This part joins a lift motor to the round arm of a heavy drone. Datum: the point where the motor's upright axis crosses the arm's axis; x runs along the arm toward the aircraft, z up.

- Arm: carbon tube, 60 mm outside, starting at x = -35 and lined with metal inside. It has two 5.2 mm holes on its -y side, at x = ±10.
- Motor: flat feet at z = 43.4 with four M6 threads at x = ±24, y = ±41.6, screwed from below.
- A two-part cover is held by one M4 screw on each side, along y, at x = 20, z = 39.4, against faces at y = ±56.
- Loads: 712 N up and 46.2 N m about the motor's axis. The motor must not roll round the arm.
- Room: 60 mm to each side of the arm.
- Outdoor use with fertiliser spray; 20,000 a year.

Nearly every feature is the same all along the arm, so the section is extruded in 6061-T6, sawn to 87 mm, then bored, milled and drilled. A casting would need a dearer die and still need boring.

Bare aluminium against a carbon tube corrodes quickly when fertiliser spray wets the joint, so the part is anodised all over after machining, about 20 µm thick and sealed. The coat grows outward by up to half of that. The bore loses up to 0.02 mm, which the slit takes up; the threads lose up to 0.04 mm of pitch diameter, so they are tapped to 6G. The lock screws touch the tube's carbon and can rub through the coat in their threads, so they go in with thread locker, which keeps the spray out.

A ring with a 3.5 mm wall surrounds the tube. It is slit by 2 mm on one side, where three M5 screws close it. Friction alone should not decide the motor's level, so a pad on the other side takes two M5 lock screws through the tube's holes.

Two wings carry the motor. They are 8 mm thick, which leaves 2 mm of metal above and below the M4 threads in their edges. Lift bends them little: 356 N × 8 mm over a section 70 mm long gives about 4 MPa. A 3.5 mm strut joins each wing to the ring, with a void beside it to save mass. Two 11 mm holes through the clamp's ear let a driver reach the motor screws above it. Behind the motor's feet, from x = 35 on, the wings are milled away.

The model, in FreeCAD:

```python
"""Motor mount. Anodised all over after machining, 20 um thick and sealed; its threads are tapped to 6G to leave room for the coat."""

import math
import FreeCAD as App
import Part
from FreeCAD import Vector

TUBE_D = 60
TUBE_FROM = -35
MOUNT_TO, CLAMP_D, CROWN_Z, CROWN_W = 52, 67, 36.5, 28
FOOT_Z = 43.4  # the motor's foot
WING_TO, WING_IN, WING_OUT, WING_T, STRUT_T = 35, 27, 56, 8, 3.5
EAR_OUT, EAR_H, SLIT = 50, 22, 2
CLAMP_SCREW_X, CLAMP_SCREW_Y = (-10, 10, 42), 36.5  # three M5 at 3.5 N m
LOCK_SCREW_X = (-10, 10)
LOCK_PAD_Y = 36
LOCK_PAD_W = 12
DRIVER_HOLE = 11
FOOT_R = 48
FOOT_ANGLES = (60, 120, 240, 300)
WELL_X = 20
WELL_Z = FOOT_Z - WING_T / 2
TAP_DRILL = {2: 1.6, 3: 2.5, 4: 3.3, 5: 4.2, 6: 5, 8: 6.8}
GUARD_HOLE = (9, 10.5)
CLEAR = {2: 2.4, 3: 3.4, 4: 4.5, 5: 5.5, 6: 6.6, 8: 8.4}


def polar(radius, angle):
    return radius * math.cos(math.radians(angle)), radius * math.sin(math.radians(angle))


def both_sides(half):
    """A half outline on the +y side, closed by its mirror image."""
    return half + [(x, -y) for x, y in reversed(half)]


FEET = [polar(FOOT_R, a) for a in FOOT_ANGLES]


def upright_edges(shape, length):
    """The edges that run along z in a prism that stands on z = 0."""
    return [e for e in shape.Edges if abs(e.CenterOfMass.z - length / 2) < 0.01]


def prism(points, length, radius=0):
    """An outline extruded up from z = 0, its corners rounded."""
    corners = [Vector(x, y, 0) for x, y in points]
    solid = Part.Face(Part.makePolygon(corners + corners[:1])).extrude(Vector(0, 0, length))
    if radius:
        solid = solid.makeFillet(radius, upright_edges(solid, length))
    return solid


def along_arm(shape, x):
    """Lay a prism along the arm: its x, y and z become y, z and x."""
    placement = App.Placement(Vector(x, 0, 0), App.Rotation(Vector(1, 1, 1), 120))
    return shape.transformed(placement.toMatrix())


def tapped(d, thread, drilled):
    """A blind tapped hole that goes down from z = 0."""
    core = TAP_DRILL[d] / 2
    tip = core * math.tan(math.radians(20))
    hole = Part.makeCylinder(d / 2, thread, Vector(0, 0, -thread))
    return hole.fuse([
        Part.makeCylinder(core, drilled, Vector(0, 0, -drilled)),
        Part.makeCone(0, core, tip, Vector(0, 0, -drilled - tip)),
    ]).removeSplitter()


def mount_section(length, bore=TUBE_D):
    """The extruded profile across the arm: a closed clamp ring with a flat crown, two wings on struts, the clamp's ear, and a pad for the lock screws."""
    web = CLAMP_D / 2
    section = Part.makeCylinder(CLAMP_D / 2, length).fuse([
        prism([(-CROWN_W / 2, 0), (CROWN_W / 2, 0), (CROWN_W / 2, CROWN_Z), (-CROWN_W / 2, CROWN_Z)], length),
        prism(both_sides([(EAR_OUT, EAR_H / 2), (0, EAR_H / 2)]), length, 1.5),
        prism(both_sides([(-LOCK_PAD_Y, LOCK_PAD_W / 2), (0, LOCK_PAD_W / 2)]), length, 1.5),
    ]).removeSplitter()
    wing = [(web, 0), (web, FOOT_Z - WING_T), (WING_OUT, FOOT_Z - WING_T), (WING_OUT, FOOT_Z), (WING_IN, FOOT_Z), (CROWN_W / 2, CROWN_Z), (CROWN_W / 2, 0)]
    void = [(web - STRUT_T, 18), (web - STRUT_T, FOOT_Z - WING_T + 2), (WING_IN + 0.5, FOOT_Z - WING_T + 2), (CROWN_W / 2 + 2, CROWN_Z - 4.5)]
    for side in (1, -1):
        section = section.fuse(prism([(side * y, z) for y, z in wing], length)).removeSplitter()
        section = section.cut(prism([(side * y, z) for y, z in void], length, 1.2))
    return section.cut(Part.makeCylinder(bore / 2, length)).removeSplitter()


COLLAR_FILLET = 8


def mount_collar(length):
    """What is left of the profile behind the wings."""
    collar = Part.makeCylinder(CLAMP_D / 2 + 0.3, length).fuse([
        prism([(-CROWN_W / 2, 0), (CROWN_W / 2, 0), (CROWN_W / 2, CROWN_Z + 0.3), (-CROWN_W / 2, CROWN_Z + 0.3)], length),
        prism(both_sides([(EAR_OUT + 0.3, EAR_H / 2 + 0.3), (0, EAR_H / 2 + 0.3)]), length),
    ]).removeSplitter()
    corners = [
        e for e in upright_edges(collar, length)
        if math.hypot(e.CenterOfMass.x, e.CenterOfMass.y) < CLAMP_D / 2 + 1 and e.CenterOfMass.y > 0
    ]
    return collar.makeFillet(COLLAR_FILLET / 2 + 1, corners)


mount = along_arm(mount_section(MOUNT_TO - TUBE_FROM), TUBE_FROM)

behind = MOUNT_TO - WING_TO
waste = Part.makeBox(2 * WING_OUT + 2, 2 * FOOT_Z + 2, behind, Vector(-WING_OUT - 1, -FOOT_Z - 1, 0))
mount = mount.cut(along_arm(waste.cut(mount_collar(behind)), WING_TO))

mount = mount.cut(Part.makeBox(3 * MOUNT_TO, EAR_OUT, SLIT, Vector(-1.5 * MOUNT_TO, TUBE_D / 2 - 1, -SLIT / 2)))

for x, y in FEET:
    mount = mount.cut(Part.makeCylinder(CLEAR[6] / 2, 3 * FOOT_Z, Vector(x, y, -1.5 * FOOT_Z)))
    if y > 0:  # the driver's way to the motor screws
        mount = mount.cut(Part.makeCylinder(DRIVER_HOLE / 2, EAR_H, Vector(x, y, -EAR_H / 2)))

for x in CLAMP_SCREW_X:
    mount = mount.cut(Part.makeCylinder(5 / 2, EAR_H / 2, Vector(x, CLAMP_SCREW_Y, 0)))
    mount = mount.cut(Part.makeCylinder(CLEAR[5] / 2, EAR_H / 2, Vector(x, CLAMP_SCREW_Y, -EAR_H / 2)))

for x in LOCK_SCREW_X:
    mount = mount.cut(Part.makeCylinder(5 / 2, LOCK_PAD_Y, Vector(x, -LOCK_PAD_Y, 0), Vector(0, 1, 0)))

for side in (1, -1):
    placement = App.Placement(Vector(WELL_X, side * WING_OUT, WELL_Z), App.Rotation(Vector(1, 0, 0), -90 * side))
    mount = mount.cut(tapped(4, *GUARD_HOLE).transformed(placement.toMatrix()))

result = mount.removeSplitter()
Part.show(result)
```
